Two carbon tubes stiffen each half of a small drone's foam wing, and one piece must tie them together where their axes meet.

- Datum: the crossing of the two axes, which lie in one plane.
- The cross tube, 6 mm outside, comes in along -X and ends 16.9 mm short of the datum.
- The swept tube, 5 mm outside, runs straight through the datum at 25.6° to X, and must not be cut.
- Both tubes are bonded in with epoxy.
- Worst load: about 1 N m of wing bending in a 4 g pull-up.
- The same piece must serve port and starboard; 1,000 a year.
- It is buried in foam, so every gram and every millimetre of width counts.

Two bores at 25.6° would need angled cores in a mould. Sintered PA12 gives them without a tool, which suits 1,000 small pieces.

The swept tube passes through an open sleeve 34 mm long, from 24 mm inboard of the datum to 10 mm outboard. The cross tube enters a blind socket that starts at X -16 and ends at X -38, so it is held over 21 mm. Started there, the socket leaves 1.3 mm of nylon between the two bores, a little more than the 1.1 mm walls outside them.

The bores are 0.4 mm over the tubes for sintering error and epoxy. A moment of 1 N m on the socket is a couple of about 70 N. In the 8.6 × 6.4 mm ring at the tube's end it makes roughly 23 MPa, about half of what the nylon bears. A 0.3 mm chamfer leads the cross tube in. The piece is symmetrical about the plane of the tubes, so turned over it fits the other wing.

The model, in CadQuery:

```python
"""Spar joiner. The cross spar comes in along -X; the swept spar runs through the sleeve."""

from math import atan, cos, radians, sin, tan
import cadquery as cq

LE_Y, LE_SWEEP = 19, 26.7  # leading edge at the centreline, and its sweep
TE_Y, TE_SWEEP = 292, 17
SEAM_AT = 0.125
SINTER_PLAY = 0.2
CROSS_D = 6
SWEPT_D = 5
JOINER_WALL, JOINER_SLEEVE, JOINER_SOCKET = 1.3, (-24, 10), (16, 38)
SLOPE_LE, SLOPE_TE = tan(radians(LE_SWEEP)), tan(radians(TE_SWEEP))


def leading(x):
    return LE_Y + SLOPE_LE * x


def trailing(x):
    return TE_Y + SLOPE_TE * x


def spar_y(x):
    return leading(x) + SEAM_AT * (trailing(x) - leading(x))


SPAR_SWEEP = atan(spar_y(1) - spar_y(0))  # radians

sleeve = cq.Plane(
    origin=(0, 0, 0), xDir=(0, 0, -1), normal=(cos(SPAR_SWEEP), sin(SPAR_SWEEP), 0)
)
swept_bore = cq.Workplane(sleeve).circle(SWEPT_D / 2 + SINTER_PLAY).extrude(40, both=True)
cross_socket = (
    cq.Workplane("YZ")
    .workplane(offset=-JOINER_SOCKET[0])
    .circle(CROSS_D / 2 + SINTER_PLAY)
    .extrude(-40)
)
cross_tube = cq.Workplane("YZ").circle(CROSS_D / 2 + JOINER_WALL).extrude(-JOINER_SOCKET[1])

result = (
    cq.Workplane(sleeve)
    .workplane(offset=JOINER_SLEEVE[0])
    .circle(SWEPT_D / 2 + JOINER_WALL)
    .extrude(JOINER_SLEEVE[1] - JOINER_SLEEVE[0])
    .union(cross_tube)
    .cut(swept_bore)
    .cut(cross_socket)
    .faces("<X")
    .edges(cq.selectors.RadiusNthSelector(0))
    .chamfer(0.3)
)
```
